Eighty connections must join a moulded processor to the surface of its circuit board, by reflow, with 20 on each side at 0.5 pitch, centred on the body. The body is 12 square, its underside 0.1 and its top 1.2 above the board, and the board's lands are laid out for feet spanning 14 mm from tip to tip. The joints carry logic currents only but must survive the different expansion of body and board; 1,000 sets are needed a year.

With 1 mm between the body and the span's edge, each lead has to come down and form a foot in very little room. It is a gull wing, stamped from 0.2 copper, formed after moulding and tinned.

The lead leaves the body 0.6 up, near mid-height, runs out 0.25, steps down steeply and ends in a foot 0.6 long. The bent shape can flex when body and board expand differently; a straight tab would pass that movement to the solder. The foot lies outside the body, so its joint can be inspected.

Each lead is 0.22 wide, which leaves 0.28 to the next. A wider lead would bring solder bridges closer. All eighty feet rest in one plane, and they hold the body's underside 0.1 off the board.

Each lead runs on 1 mm into the body at the same level. If it stopped flush with the body's side, 6 mm from the centre, the moulding wouldn't grip it, and the chip's wires would have nowhere to land. It goes no further: at 1.14 mm the end leads of adjoining sides would touch, while 1 mm leaves 0.2 between their corners. The body's designer is asked to mould it round the leads, with eighty pockets 0.22 wide, 0.2 high and 1 deep, their floors 0.6 above the board.

The part in build123d (millimetres):

```python
"""Processor leads."""

from build123d import *


class TQFP80:
    """Body, span over the leads, leads a side, their pitch and width, sides."""
    w, l, h, span, count, pitch, lead, sides = 12, 12, 1.2, 14, 20, 0.5, 0.22, 4


GULL_T = 0.2
GULL_ROOT = 1  # held in the moulding; at 1.14 the end leads of adjoining sides would touch
GULL_SHOULDER = 0.25
GULL_FOOT = 0.6


def row(count, pitch):
    return [(k - (count - 1) / 2) * pitch for k in range(count)]


def gull_wing(root, knee, heel, toe, level, thickness):
    """Section of a lead that leaves a body at level and steps down to the board."""
    with BuildSketch() as lead:
        Polygon((root, level), (knee, level), (heel, 0), (toe, 0), (toe, thickness), (heel + thickness, thickness),
                (knee + thickness, level + thickness), (root, level + thickness), align=None)
    return lead.sketch


gull = TQFP80

lead = gull_wing(gull.w / 2 - GULL_ROOT, gull.w / 2 + GULL_SHOULDER, gull.span / 2 - GULL_FOOT, gull.span / 2, gull.h / 2, GULL_T)
with BuildPart() as leads:
    with BuildSketch(*[Plane.XZ.rotated((0, 0, k * 360 / gull.sides)).offset(y - gull.lead / 2) for k in range(gull.sides) for y in row(gull.count, gull.pitch)]):
        add(lead)
    extrude(amount=gull.lead)

result = leads.part
```
